Operators watch silicon melt at 1,420 °C through a window in a vacuum furnace's lid, and this part closes it against the full 1 bar of the atmosphere. The opening is a slot of 380 x 80 mm with round ends; a rubber gasket 2 mm thick lies on each side of the pane, open over 388 x 88 mm, and a screwed frame clamps the stack. Pane and gaskets lie in a recess of the frame, 421 x 121 mm with round ends and 18.2 mm deep. The inner face meets argon with silicon monoxide and is wiped with alcohol after every run of about 400 hours; 200 are needed a year.

The pane must stay clear and tight while one side faces the melt. Quartz glass hardly expands, so uneven heating does not crack it as it would ordinary glass.

It is 420 x 120 mm, which laps the slot by 20 mm all round. The gaskets then bear on a band 15.5 mm wide, inside the chamfer of the rims. The frame's recess leaves 0.5 mm all round, so that the pane's edge does not bear on metal. The ends are full half-circles like the slot's, so the outline has no corner where a crack could start. The rims of both faces have a ground chamfer of 0.5 mm, because a sharp rim of cut quartz chips, starts cracks and cuts hands.

Thickness follows from the air pressure. Across the gaskets' 88 mm opening, 15 mm of quartz sees 0.75 x 0.1 x (88/15)² = 2.6 MPa. That is low for quartz, as it should be for a brittle pane that is wiped after each run and will collect scratches. With its two gaskets the pane makes 19 mm in a recess of 18.2 mm, which squeezes each gasket by 0.4 mm, a fifth of its thickness.

It is cut from plate that is already polished, so the faces need no further work. Plain flat faces also suit the gaskets, and the pane has no holes or steps.

CAD program (CadQuery, mm):

```python
"""Window pane."""

import cadquery as cq

WINDOW_LAP = 20
WINDOW = ((-150, 0, 40), (150, 0, 40))
EDGE_BREAK = 0.5  # ground on both rims, where sharp quartz chips and cuts hands

(left, _, radius), (right, _, _) = WINDOW
height = 2 * (radius + WINDOW_LAP)

result = cq.Workplane("XY").slot2D(right - left + height, height).extrude(15)
result = result.faces("|Z").edges().chamfer(EDGE_BREAK)
```
